At 15,000 rpm this rotor holds 24 capped microtubes and must give their tips at least 18,000 × g. Each tube has a 10.8 mm body, a 13 mm rim, 38.8 mm from rim to tip, and weighs 2.8 g filled. With heights from the hub's underside, the drive is a 20 mm cylinder up to 10.5 mm, then a cone at 25° to the axis up to 20.5 mm; a 3 mm pin, 28 mm long, crosses it at 7 mm. An M8 stud ends at 31 mm, its nut bears at 23 mm, and the nut must not start unless the rotor is home. A snap-on lid has a skirt of 63 mm radius down to 37.5 mm, with three outward barbs cresting at 63.7 mm radius, 40 mm up. The chamber leaves 97 mm radius. Users wash the rotor and autoclave it at 121 °C; 3,000 a year.

Hoop stress rules here: a plain ring at 87 mm radius sees 2,810 × 137² = 53 MPa, before bores and tubes add theirs. I take 7075-T6, forged, machined all over, anodised against washing, and balanced.

The bores lean 45° with their mouths at 55 mm radius. That puts the tips at 82 mm, for 20,600 × g, and leaves 3.4 mm between the 11 mm bores at the mouth. The ring round them is 15 mm thick, so 2 mm of metal covers each bore.

A tube's rim rests on a shallow conical seat. At speed the tube pushes outward with about 480 N, so its tip settles about 0.3 mm onto the bore's floor and spares the rim.

Four slots cross the hub, 3.2 mm wide, with 45° vees that steer the pin in. They are 9 mm deep, so the cone seats before the pin touches. The lip has a groove with a 45° ramp for the barbs.

The part in CadQuery (millimetres):

```python
"""Rotor. The vees of the hub's slots meet in ridges, so its weight turns the drive pin into one of them from any angle.
A tube's rim lies all round on a shallow seat, and at speed its tip bears on the bore's floor."""

from math import cos, radians, sin, tan
import cadquery as cq

HUB_D = 30
HUB_H = 23
WEB_Z = 17
HUB_FILLET = 4
CONE_D = 20
CONE_Z = 10.5
CONE_ANGLE = 25
SLOTS, DRIVE_SLOT, SLOT_LEAD = 4, (3.2, 9), 5.6  # across the hub: width, depth; half the width of the vee
STUD_D = 8
PLACES, TUBE_ANGLE, MOUTH_R, MOUTH_Z = 24, 45, 55, 32
BORE_D, BORE_DEPTH, RIM_D, SEAT_D, SEAT_DEPTH, POINT = 11, 36.3, 13, 13.5, 0.3, 0.6  # tube 1.5 hole; POINT: slope of a drill's cone
ROTOR_R, SLEEVE, LIP_R, LIP_TOP = 87, 7.5, 66, 42.5
LIP_BORE, CATCH_Z, GROOVE = 63.2, 40.3, 1  # the groove in the lip that takes the lid's barbs
CAP_Z = 37.5


def turned(points, rounds=()):
    """A half section (r, z) revolved about z."""
    half = cq.Sketch().polygon([*points, points[0]])
    for corner, radius in rounds:
        half = half.reset().vertices(cq.selectors.NearestToPointSelector((*points[corner], 0))).fillet(radius)
    return cq.Workplane("XZ").placeSketch(half.reset()).revolve(360, (0, 0, 0), (0, 1, 0))


def on_cone(r):
    return r, CONE_Z + (CONE_D / 2 - r) / tan(radians(CONE_ANGLE))


def turned_rotor():
    """Hub, web, the ring that takes the bores, and the lip round the lid."""
    slope, wall = tan(radians(TUBE_ANGLE)), SLEEVE / cos(radians(TUBE_ANGLE))
    under = lambda z: (MOUTH_R + (MOUTH_Z - z) * slope - wall, z)
    over = lambda r: (r, MOUTH_Z - (r - MOUTH_R - wall) / slope)
    mouth = lambda z: (MOUTH_R + (z - MOUTH_Z) / slope - SEAT_DEPTH / sin(radians(TUBE_ANGLE)), z)
    guide, throat, groove = CONE_D / 2 + 0.15, STUD_D / 2 + 1.8, LIP_BORE + GROOVE
    return turned([(guide, 0), (HUB_D / 2, 0), (HUB_D / 2, WEB_Z), under(WEB_Z), under(0), (ROTOR_R, 0), over(ROTOR_R), over(LIP_R), (LIP_R, LIP_TOP),
                   (LIP_BORE + 0.7, LIP_TOP), (LIP_BORE, LIP_TOP - 1.5), (LIP_BORE, CATCH_Z), (groove, CATCH_Z - GROOVE), (groove, CAP_Z), mouth(CAP_Z), mouth(HUB_H),
                   (throat, HUB_H), on_cone(throat), on_cone(guide)], rounds=[(2, HUB_FILLET), (3, 8), (4, 2), (5, 2), (6, 4), (7, 3), (8, 0.8), (15, 4)])


r, seat, (wide, deep) = BORE_D / 2, SEAT_D / 2, DRIVE_SLOT
half = [(SLOT_LEAD + 1, -1), (wide / 2, SLOT_LEAD - wide / 2), (wide / 2, deep)]
slot = cq.Workplane("YZ").polyline([*half, *[(-y, z) for y, z in half[::-1]]]).close().extrude(HUB_D / 2 + 1, both=True)
hole = turned([(0, 2), (seat, 2), *[(x, POINT * (x - RIM_D / 2)) for x in (seat, r)], (r, -BORE_DEPTH), (0, -BORE_DEPTH - POINT * r)])
hole = hole.rotate((0, 0, 0), (0, 1, 0), -TUBE_ANGLE)
bores = (
    cq.Workplane("XY", origin=(0, 0, MOUTH_Z))
    .polarArray(MOUTH_R, 90, 360, PLACES)
    .eachpoint(lambda place: hole.val().moved(place), useLocalCoordinates=True)
)

rotor = turned_rotor()
for k in range(SLOTS):
    rotor = rotor.cut(slot.rotate((0, 0, 0), (0, 0, 1), k * 180 / SLOTS))
rotor = rotor.cut(bores)

result = rotor
```
